A coolant pump draws partly through a hole in its floor. The hole needs a strainer that a fitter can take off for cleaning by undoing one screw.

Datum: pump axis and the floor's underside, z = 0, up into the pump.
- The floor is 2 mm thick, with a 55 mm hole. A tab reaches into the hole at -y, with an M4 thread at (0, -23.5).
- The underside is flat out to 36 mm radius. Straps pass below at z = -3 outside that.
- Inside the pump, keep below z = 7; a shaft turns above.
- Chips of 4 mm and over must stay out.
- It shares 40 l/min of emulsion, at up to 60 °C, with other inlets.
- Yearly need: 20,000.

One screw can hold one side only, so the other side has to hook in. I make the strainer from a single 0.8 mm sheet of 304, pierced and blanked, with two tongues stepped up out of it.

The disc is 60 mm across and laps the 55 mm hole by 2.5 mm. The tongues, 7 mm wide at 57 and 123°, rise through the hole and lie over the floor with 0.3 mm to spare. They also lap it by 2.5 mm, so with the screw out, a 4 mm slide toward the screw's side frees them.

The holes are 2 mm on a 3.3 mm pitch, and stop short of the screw and the tongues. The tab, wider at its root, blocks two of them, at (±6.6, -22.9). Each tongue has a 1.5 mm slit on either side so that it can be formed. Once it is raised, the opening beside it is √(1.5² + 2.3²) = 2.7 mm, the widest in the part and still under 4 mm.

The part in CadQuery (millimetres):

```python
"""Strainer. Two tongues hook behind the pump's floor; one screw holds the other side.

Here z = 0 is the strainer's own underside, 0.8 mm below the underside of the floor.
"""

import math
import cadquery as cq

CUP_T = 2
SHEET = 0.8
TAB_Y, TAB_R = -23.5, 5.5
STRAINER_D, STRAINER_FIELD, STRAINER_HOLE, STRAINER_PITCH = 60, 27, 2, 3.3
TONGUE_ANGLES, TONGUE_W, TONGUE_GAP, TONGUE_ROOT, TONGUE_RAMP = (57, 123), 7, 1.5, 20, 22


def polar(radius, degrees):
    return radius * math.cos(math.radians(degrees)), radius * math.sin(math.radians(degrees))


def staggered(pitch, keep):
    """Centres of a 60 degree perforation, where keep(x, y) holds."""
    grid = [((i + j % 2 / 2) * pitch, j * pitch * math.sqrt(3) / 2) for j in range(-12, 13) for i in range(-12, 13)]
    return [p for p in grid if keep(*p)]


def edges_at(*points):
    """Selects the edges across the tongue at two (x, z) corners of its section."""
    (x1, z1), (x2, z2) = points
    return cq.selectors.NearestToPointSelector((x1, 0, z1)) + cq.selectors.NearestToPointSelector((x2, 0, z2))


TONGUE_RISE = CUP_T + SHEET + 0.3
STRAINER_HOLES = staggered(STRAINER_PITCH, lambda x, y: math.hypot(x, y) < STRAINER_FIELD and math.hypot(x, y - TAB_Y) > TAB_R + 1 and all(
    math.dist((x, y), polar(TONGUE_RAMP + 3, a)) > TONGUE_W + 2.5 for a in TONGUE_ANGLES))

# The tongue's section: a 45 degree ramp between two flats, of even thickness
miter = SHEET * math.tan(math.radians(22.5))
lower = [(TONGUE_ROOT, 0), (TONGUE_RAMP, 0), (TONGUE_RAMP + TONGUE_RISE, TONGUE_RISE), (STRAINER_D / 2, TONGUE_RISE)]
upper = [
    (TONGUE_ROOT, SHEET),
    (TONGUE_RAMP - miter, SHEET),
    (TONGUE_RAMP + TONGUE_RISE - miter, TONGUE_RISE + SHEET),
    (STRAINER_D / 2, TONGUE_RISE + SHEET),
]
tongue = (
    cq.Workplane("XZ")
    .polyline(lower + upper[::-1])
    .close()
    .extrude(TONGUE_W / 2, both=True)
    .edges("|Y")
    .edges(edges_at(lower[1], upper[2]))
    .fillet(1 + SHEET)
    .edges("|Y")
    .edges(edges_at(upper[1], lower[2]))
    .fillet(1)
)

slot = (
    cq.Workplane("XY")
    .box(STRAINER_D, TONGUE_W + 2 * TONGUE_GAP, SHEET, centered=(False, True, False))
    .translate((TONGUE_ROOT, 0, 0))
)

strainer = (
    cq.Workplane("XY")
    .circle(STRAINER_D / 2)
    .pushPoints(STRAINER_HOLES)
    .circle(STRAINER_HOLE / 2)
    .pushPoints([(0, TAB_Y)])
    .circle(2.25)
    .extrude(SHEET)
)
for a in TONGUE_ANGLES:
    strainer = strainer.cut(slot.rotate((0, 0, 0), (0, 0, 1), a))
for a in TONGUE_ANGLES:
    strainer = strainer.union(tongue.rotate((0, 0, 0), (0, 0, 1), a))

result = strainer
```
